The lowest piece of a small immersed centrifugal pump: it closes the pressure chamber from below and lets the coolant in.

From the shaft's axis, in mm:
- Impeller 46 across, with vanes that begin at radius 10.25 and run 1 above this piece.
- The casing's chamber stands on it: a ring of 29 inside radius and an outlet 12 wide that ends at (45, 22.5), with walls 2.5 thick.
- Four M4 screws at (±26, ±34) clamp it to the casing, heads below.
- The pump passes a hatch of 94 × 85 centred at (11.5, 0).
- The tank's floor is 5 below.
- 0.25 bar inside, 8 l/min, water-glycol from -15 to 35 °C.

2,000 a year are needed.

The piece has to be flat, because the casing's walls seal on it face to face and the vanes run 1 mm above it. Stainless sheet, 1.5 mm thick, does that, stands glycol and needs no tool when laser-cut. At 0.25 bar the chamber pushes it down with about 65 N, some 16 N a screw.

The inlet is a 22 mm hole on the axis. Its edge lies at radius 11, just outside the vanes' inner tips at 10.25, so liquid enters at their start. At 8 l/min it flows in at 0.35 m/s.

The outline is 90 × 81 mm with 8 mm corners, centred 11.5 mm off the shaft like the hatch. It covers the chamber and its outlet, and passes the hatch with 2 mm a side. Four 4.5 mm holes take the screws.

CAD program (OpenSCAD, mm):

```openscad
// Pump floor.

$fn = 96;

SIDES = [-1, 1];
M4_CLEAR = 4.5;
SHEET = 1.5;
EYE_D = 22;
PUMP_BOLTS = [for (a = SIDES, b = SIDES) [a * 26, b * 34]];  // the screws' axes, which the rest of the pump and its motor share
PUMP_SIZE = [90, 81];
PUMP_SHIFT = 11.5;
CORNER_R = 8;


// Round holes in the outline.
module holes(d, points) {
    for (p = points)
        translate(p) circle(d = d);
}

module pump_outline() {
    difference() {
        translate([PUMP_SHIFT, 0])
            offset(r = CORNER_R)
                square(PUMP_SIZE - 2 * [CORNER_R, CORNER_R], center = true);
        holes(M4_CLEAR, PUMP_BOLTS);
    }
}

linear_extrude(height = SHEET)
    difference() {
        pump_outline();
        holes(EYE_D, [[0, 0]]);
    }
```
